The inner member of a server rail needs an end piece at its front. As the server goes home, this piece meets a steel lug on the middle member and pushes that member in, with about 50 N.

Measure from the inner member's front end, mid-height and inside face. The web is flat to y ±14.7. The lug must be met at x 37. It is 1.5 mm thick, at y 13.3 to 14.8 on one side, and starts 0.3 mm above the face. The same piece has to serve left and right rails. A sliding finger tab begins at x 40.

A stud head on the server, 7 mm across, enters the member at x 21.5, y 0 and slides to x 14. Other parts pass 2.4 mm above the face. The member's back lies against the server and must stay smooth. 200,000 a year.

Steel on steel would clack at every closing, so I mould this in acetal. It is a flat pad, 37 × 29 mm and 2.1 mm thick, which leaves 0.3 mm under the passing parts. Its rear corners have only a 0.3 mm radius, because the lug touches just the last millimetre or so of the width. At 50 N that is about 30 MPa.

A slot 8 mm wide clears the stud head along its whole slide. The outline is the same top and bottom, so it meets the lug on either side, and one mould serves both rails.

Two 2 mm dowels, 1 mm long, locate it at x 5, y ±9, and stay inside the 1.2 mm web. One rivet at x 31.5 holds it down. The rivet's hole is 3.4 mm, so it doesn't fight the dowels, and a counterbore sinks the head below the surface. The sides have 2° of draft for a straight pull.

CAD program (FreeCAD, mm):

```python
"""Nose."""

import math

import FreeCAD as App
import Part
from FreeCAD import Vector

PLAY = 0.2
RIVET_HEAD = 5.5
DOWEL = 2
KEYHOLES = (14, 210, 354, 535)
KEY_HEAD = 7.6
KEY_L = 7.5
NOSE_L, NOSE_W, NOSE_H, NOSE_DOWELS = 37, 29, 2.1, [(5, 9), (5, -9)]
NOSE_HOLE = 3.4
LEAF_T = 0.8
LEAF_RIVETS = [(169, 0), (177, 0), (31.5, 0)]                                 # the last one holds the nose
DRAFT = 2


def outline(arcs, grow, z):
    """Closed wire of arcs (x, y, radius, start, end) joined by straight lines."""
    rounds = [
        Part.makeCircle(r + grow, Vector(x, y, z), Vector(0, 0, 1), start, end)
        for x, y, r, start, end in arcs
    ]
    edges = []
    for i, arc in enumerate(rounds):
        following = rounds[(i + 1) % len(rounds)]
        p = arc.valueAt(arc.LastParameter)
        q = following.valueAt(following.FirstParameter)
        edges += [arc, Part.makeLine(p, q)]
    return Part.Wire(edges)


def drafted(arcs, taper):
    """Solid of height NOSE_H that narrows upwards by taper degrees."""
    grow = -NOSE_H * math.tan(math.radians(taper))
    return Part.makeLoft([outline(arcs, 0, 0), outline(arcs, grow, NOSE_H)], True, True)


face = [
    (1.5, -NOSE_W / 2 + 1.5, 1.5, 180, 270),
    (NOSE_L - 0.3, -NOSE_W / 2 + 0.3, 0.3, 270, 360),
    (NOSE_L - 0.3, NOSE_W / 2 - 0.3, 0.3, 0, 90),
    (1.5, NOSE_W / 2 - 1.5, 1.5, 90, 180),
]
key_r = (KEY_HEAD + 0.4) / 2
keyhole = drafted(
    [(KEYHOLES[0], 0, key_r, 90, 270), (KEYHOLES[0] + KEY_L, 0, key_r, -90, 90)],
    -DRAFT,
)
dowels = [Part.makeCylinder(DOWEL / 2, 1, Vector(x, y, -1)) for x, y in NOSE_DOWELS]

x, y = LEAF_RIVETS[2]
rivet_hole = Part.makeCylinder(NOSE_HOLE / 2, NOSE_H + 2, Vector(x, y, -1))
rivet_head = Part.makeCylinder(RIVET_HEAD / 2 + PLAY, NOSE_H, Vector(x, y, LEAF_T))

result = (
    drafted(face, DRAFT)
    .cut(keyhole)
    .multiFuse(dowels)
    .cut(rivet_hole)
    .cut(rivet_head)
    .removeSplitter()
)
Part.show(result)
```
